In each leg of a six-legged robot, a short link joins the lift servo to the servo that rolls the femur. Datum: lift axis at the servo's mid-depth; x outward, y along the axis, z up (mm).
- Lift servo: horn and free-turning idler, faces at y ±23.5, 28 in diameter, M2.5 threads on a 22 circle every 45°, hubs 10 in diameter. The link must go on with both fitted.
- The flange corners at the servo's head pass 21.5 from the axis. Its tail is 40.2 wide and reaches 48. In the front legs it stands above the link, which turns up to 14° toward it from square; in the other four it lies below, and the link turns up to 10° toward it. Between the flanges, within y ±12, the body's corners pass at 18.7.
- Roll servo: it lies outward of the link, on an axis that rises 25° outward; horn face centred at x 27.97, 22 in diameter, M2 threads on a 16 circle every 45°, hub 8.
- Stall torques: 6 N m for lift, 2.5 N m for roll. The foot tilts the roll horn with up to 3.8 N m.
- The roll servo's zero must not be mistaken in assembly.
- Twelve a year.

The link is a fork over horn and idler, closed by a tilted bridge that carries the roll horn. Open notches let it slide over the hubs, and ramps 2.5 mm long inside the plates spring it on.

The idler gives no torque, so one plate takes all 6 N m: three screws on an 11 mm radius. They stand on three sides of the axis only, so the outer two bear the most: 216 N each, or 18 MPa on the 4.7 mm plate. That is safe in PA12 if the screws fit, so their holes are drilled after printing.

Space behind the roll horn is short. The bridge clears the flange corners by about 0.6 mm. To back the whole horn against tilting, a boss 22.8 mm wide reaches in between the flanges and clears the body by 0.5 mm. Four M2 screws grip 3 mm of nylon at the bottom of counterbores. A fifth hole takes a pin in the horn. With the link 45° or 135° off, the pin enters a screw hole instead, but it then blocks that screw: all four go in at one position only.

It prints on edge, so that the layers run from plate through bridge to plate.

The part in CadQuery (millimetres):

```python
"""Trochanter. A fork on the lift servo (CTr) whose tilted bridge carries the horn of the roll servo (TrF)."""

import math
import cadquery as cq

TROCHANTER = 27.97
TRF_TILT = 25  # the TrF axis rises from the trochanter line
SMALL = dict(name="MX-28", horn=22, circle=16, hub=8)
LARGE = dict(name="MX-64", horn=28, face=23.5, circle=22, hub=10)
PLAY, LEAD_IN = 0.3, 0.5
FORK_FIT = 0  # line to line over horn and idler: a fork springs by what the print scatters, and its screws don't pull on the servo's bearings
FORK_RAMP = (2.5, 0.6)  # inside its mouth: length and depth
HORN_GRIP = 3
HORN_COUNTERBORE = 5.4
FITTED_M2, FITTED_LUG = 2.1, 2.6  # drilled after printing, so that the screws carry the torque in shear
PILOT_DEPTH = 2
INDEX_ANGLE = 270
HORN_SCREWS = (45, 135, 225, 315)
FORK_SCREWS = (-90, 0, 90)  # from the line of the link
FORK_BACK = 4  # a fork plate ends this far behind its axis
TROCHANTER_PLATE, TROCHANTER_HALF, TROCHANTER_HEEL = 4.7, 15, 27
BRIDGE_BACK = [(7.5, 2), (4.3, 4.5), (-2.2, 7.6), (-11, 9.8)]
BOSS_BACK = [(11, 5.9), (5, 7.2), (0, 9.8), (-11, 9.8)]
BOSS_HALF, BOSS_CORNER, BRIDGE_LIP = 11.4, 5, 2.2  # the boss swings between the flanges of the CTr servo; the lip stands on both sides of the horn


def polar(radius, angle):
    return radius * math.cos(math.radians(angle)), radius * math.sin(math.radians(angle))


def bore(diameter, depth, plane, lead_in=LEAD_IN):
    """A hole below a plane, with a chamfered mouth."""
    mouth = cq.Solid.makeCone(diameter / 2 + lead_in, diameter / 2, lead_in, plane.origin, plane.zDir * -1)
    return cq.Workplane(plane).circle(diameter / 2).extrude(-depth).union(cq.Workplane(obj=mouth))


inner, outer, (cosine, sine) = LARGE["face"] + FORK_FIT, LARGE["face"] + TROCHANTER_PLATE, polar(1, TRF_TILT)
BRIDGE_SEAT = cq.Plane(origin=(TROCHANTER, 0, 0), xDir=(0, 1, 0), normal=(cosine, 0, sine))
BRIDGE_FOOT, BRIDGE_DEPTH = BRIDGE_BACK[-1]


def on_seat(along, depth=0):
    return TROCHANTER - depth * cosine - along * sine, along * cosine - depth * sine


plate = [(-FORK_BACK, -TROCHANTER_HALF), (TROCHANTER_HEEL, -TROCHANTER_HALF), on_seat(BRIDGE_FOOT, -BRIDGE_LIP),
         on_seat((TROCHANTER_HALF - BRIDGE_LIP * sine) / cosine, -BRIDGE_LIP), (-FORK_BACK, TROCHANTER_HALF)]
bridge = [on_seat(BRIDGE_BACK[0][0], -BRIDGE_LIP), *[on_seat(*p) for p in BRIDGE_BACK], on_seat(BRIDGE_FOOT, -BRIDGE_LIP)]
boss = [on_seat(BOSS_BACK[0][0]), *[on_seat(*p) for p in BOSS_BACK], on_seat(BRIDGE_FOOT)]
boss_face = cq.Sketch().rect(2 * BOSS_HALF, 2 * BOSS_BACK[0][0]).vertices(">Y").fillet(BOSS_CORNER)

cheek = (
    cq.Workplane("XZ").workplane(offset=inner)
    .polyline(plate).close().extrude(outer - inner)
    .edges("|Y").edges(">Z").edges(">X").fillet(8)
    .edges("|Y and <X").fillet(3)
)
trochanter = (
    cq.Workplane("XZ").polyline(boss).close().extrude(BOSS_HALF, both=True)
    .intersect(cq.Workplane(BRIDGE_SEAT).placeSketch(boss_face).extrude(-BRIDGE_DEPTH))
    .union(cq.Workplane("XZ").polyline(bridge).close().extrude(inner, both=True))
    .union(cheek)
    .union(cheek.mirror("XZ"))
)

# The pilot for a small horn that bears on the bridge, and the recess for it in the lip that stands above its seat
seat = cq.Workplane(BRIDGE_SEAT)
trochanter = (
    trochanter
    .cut(bore(SMALL["hub"] + PLAY, PILOT_DEPTH, BRIDGE_SEAT))
    .cut(bore(SMALL["horn"] + 2 * PLAY, BRIDGE_LIP, seat.workplane(offset=BRIDGE_LIP).plane, 0.3))
)

# For the four screws of a small horn, and for its index pin
horn_spots = [polar(SMALL["circle"] / 2, angle) for angle in HORN_SCREWS]
index_spot = polar(SMALL["circle"] / 2, INDEX_ANGLE)
trochanter = (
    trochanter
    .cut(seat.workplane(offset=-HORN_GRIP).pushPoints(horn_spots).circle(HORN_COUNTERBORE / 2).extrude(-BRIDGE_DEPTH))
    .cut(seat.pushPoints(horn_spots).circle(FITTED_M2 / 2).extrude(-HORN_GRIP))
    .cut(seat.pushPoints([index_spot]).circle(FITTED_M2 / 2).extrude(-BRIDGE_DEPTH))
)

# The open notch by which the fork slides over horn hub and idler cap, and stops on them
half = (LARGE["hub"] + PLAY) / 2
notch = [(0, half), (1 - FORK_BACK, half), (-FORK_BACK - 1, half + 2),
         (-FORK_BACK - 1, -half - 2), (1 - FORK_BACK, -half), (0, -half)]
fork_spots = [polar(LARGE["circle"] / 2, angle) for angle in FORK_SCREWS]
trochanter = (
    trochanter
    .cut(cq.Workplane("XZ").polyline(notch).close().extrude(outer, both=True))
    .cut(cq.Workplane("XZ").circle(half).extrude(outer, both=True))
    .cut(cq.Workplane("XZ").pushPoints(fork_spots).circle(FITTED_LUG / 2).extrude(outer, both=True))
)

# A ramp inside each cheek, curved like the rim of the horn that springs it open
(length, depth), rim = FORK_RAMP, LARGE["horn"] / 2
centre = length - FORK_BACK - math.sqrt(rim ** 2 - half ** 2)
for way in (-1, 1):
    ramp = cq.Solid.makeCone(rim, rim - length, depth, cq.Vector(centre, way * inner, 0), cq.Vector(0, way, 0))
    trochanter = trochanter.cut(cq.Workplane(obj=ramp))

result = trochanter
```
